- Tail piece of a quadcopter frame that holds the video antenna and a receiver aerial. 300 a year.
- It sits on two hexagonal standoffs, 5 mm across flats and 20 mm long, 24 mm apart, between two plates. It is slid on before the top plate goes on.
- Video antenna: SMA bulkhead socket, 1/4-36 thread with a flat, leaning back about 40° from vertical. An 8 mm socket spanner must reach its nuts, and its lead comes from the front.
- Receiver aerial: up to 3 mm thick, held crosswise 20 to 35 mm behind the standoffs.
- Loads are light in flight, but the tail is knocked in every crash and the antenna's stem needs guarding.

Anything stiff that reaches 35 mm behind the standoffs can snap, so the piece is moulded in TPU and its two prongs fold aside.

Sleeves 19.8 mm long slip over the standoffs. Each bore narrows to 5.6 mm at its waist. The standoffs measure 5.77 mm across corners, so it grips there, and it opens toward both ends so that the mould can release it.

Between the sleeves a 2.4 mm wall leans at 40°. Its hole is 6.5 mm, cut to 6 mm at the flat, which keeps the socket from turning. A well in front leaves room for the socket's hexagon and lead. Two cheeks about 14 mm apart guard the stem and still admit the spanner.

The prongs have 3 mm cross holes 24.8 and 31 mm behind the standoffs. Those holes need side cores in the mould; the prongs and sleeves are drafted by 1°.

The part in build123d (millimetres):

```python
"""Antenna mount, drawn upside down: x runs forward from the standoffs' axes, z down from the top plate's inner face."""

import math
from build123d import *

REAR_POST_L = 20.0
DRAFT = 1.0  # degrees, for the mould
POST_Y = 12.0
SLEEVE_D, SLEEVE_BORE, SLEEVE_L = 8.7, 5.6, REAR_POST_L - 0.2  # the bore's waist grips the standoff's corners
PRONG_PLAN = [(0, 8.5, 0), (0, 13, 0), (-36, 19.5, 0), (-36, 16.8, 0), (-9, 8.7, 0)]
PRONG_SIDE = [(1, SLEEVE_L, 0), (-35, SLEEVE_L, 3), (-35, 13.6, 3.1), (-18.6, 13.6, 1), (-16.4, 17.4, 0), (1, 17.4, 0)]
PRONG_HOLES_X, PRONG_HOLE_Z, PRONG_HOLE_D = (-31.0, -24.8), 16.8, 3.0
BRIDGE_PLAN = [(-10.4, 0, 22), (-8.3, 8.4, 0), (1, 8.4, 0)]
WELL_PLAN = [(-8.2, 0, 20), (-6.4, 7.3, 0), (2, 7.3, 0)]  # room for the socket's own hexagon and its lead
WELL_LEAN = 3.0  # of the well's open front
SMA_AT, SMA_LEAN, SMA_WALL, SMA_D, SMA_FLAT = (-5.0, 9.3), 40.0, 2.4, 6.5, 6.0  # D-hole of a 1/4-36 SMA bulkhead socket
CHEEK = [(1, SLEEVE_L, 0), (-8.3, SLEEVE_L, 0), (-15.8, 11.6, 4), (-21.4, 4, 2), (-15.8, 0.4, 1.5), (-13.6, 3.6, 0.5), (-11.4, 3, 2), (-8, 4.8, 3), (1, 4.8, 0)]
CHEEK_Y, CHEEK_T = 6.9, 2.1
PAST = 40.0  # a cut of this length runs clear through a small piece


def whole(half):
    """All corners of an outline that is symmetric about x, from its +y half."""
    return half + [(x, -y, r) for x, y, r in reversed(half) if y]


def pairs(points):
    return [(x, side * y) for x, y in points for side in (1, -1)]


def posts(*xs):
    return pairs([(x, POST_Y) for x in xs])


def profile(corners, plane=Plane.XY, grow=0.0):
    """The sketch of a polygon with rounded corners, grown all round if asked."""
    with BuildSketch(plane) as sketch:
        with BuildLine():
            FilletPolyline(*[c[:2] for c in corners], radius=[c[2] for c in corners], close=True)
        make_face()
        if grow:
            offset(amount=grow)
    return sketch.sketch


def lean(height):
    """How far a drafted wall leans over that height."""
    return height * math.tan(math.radians(DRAFT))


def blade(y, thickness, at_z, root_z, tip_z):
    """The section across x of a wall that thins from its root to its tip, and has that thickness at at_z."""
    root, tip = thickness / 2 + lean(abs(at_z - root_z)), thickness / 2 - lean(abs(tip_z - at_z))
    return profile([(y - root, root_z, 0), (y + root, root_z, 0), (y + tip, tip_z, 0), (y - tip, tip_z, 0)], Plane.YZ)


SMA_PLANE = Plane((SMA_AT[0], 0, SMA_AT[1])).rotated((0, SMA_LEAN, 0))
WELL_FRONT = Plane((0, 0, SLEEVE_L)).rotated((0, 90 + WELL_LEAN, 0))


def hanging(corners, taper=DRAFT):
    """A drafted prism that starts at the mount's flat underside, z = SLEEVE_L, and narrows toward the top plate."""
    with BuildPart() as prism:
        extrude(profile([(x, -y, r) for x, y, r in corners], Plane((0, 0, SLEEVE_L), (1, 0, 0), (0, 0, -1))), SLEEVE_L, dir=(0, 0, -1), taper=taper)
    return prism.part


def sma_hole(z):
    with BuildSketch(SMA_PLANE.offset(z)) as sketch:
        Circle(SMA_D / 2)
        split(bisect_by=Plane.YZ.offset(SMA_FLAT - SMA_D / 2), keep=Keep.BOTTOM)
    return sketch.sketch


with BuildPart() as prong:
    add(hanging(PRONG_PLAN))
    extrude(profile(PRONG_SIDE, Plane.XZ), PAST, both=True, mode=Mode.INTERSECT)
    with Locations(*[Plane.XZ.location * Location((x, PRONG_HOLE_Z)) for x in PRONG_HOLES_X]):
        Cylinder(PRONG_HOLE_D / 2, 2 * PAST, mode=Mode.SUBTRACT)
with BuildPart() as cheek:
    extrude(profile(CHEEK, Plane.XZ), PAST, both=True)
    extrude(blade(CHEEK_Y + CHEEK_T / 2, CHEEK_T, SLEEVE_L, SLEEVE_L, 0), PAST, both=True, mode=Mode.INTERSECT)
with BuildPart() as well:
    add(hanging(whole(WELL_PLAN)))
    split(bisect_by=SMA_PLANE.offset(SMA_WALL / 2))
with BuildPart() as mount:
    add(hanging(whole(BRIDGE_PLAN)))
    split(bisect_by=SMA_PLANE.offset(-SMA_WALL / 2))
    add([cheek.part, cheek.part.mirror(Plane.XZ)])
    split(bisect_by=WELL_FRONT, keep=Keep.BOTTOM)
    add(well.part, mode=Mode.SUBTRACT)
    extrude(sma_hole(0), SMA_WALL / 2, both=True, mode=Mode.SUBTRACT)
    add([prong.part, prong.part.mirror(Plane.XZ)])
    with Locations(*[(x, y, SLEEVE_L / 2) for x, y in posts(0)]):
        Cone(SLEEVE_D / 2 - lean(SLEEVE_L), SLEEVE_D / 2, SLEEVE_L)
        for turn in (0, 180):
            Cone(SLEEVE_BORE / 2, SLEEVE_BORE / 2 + lean(SLEEVE_L / 2), SLEEVE_L / 2, rotation=(turn, 0, 0), align=(Align.CENTER, Align.CENTER, Align.MIN), mode=Mode.SUBTRACT)

result = mount.part
```
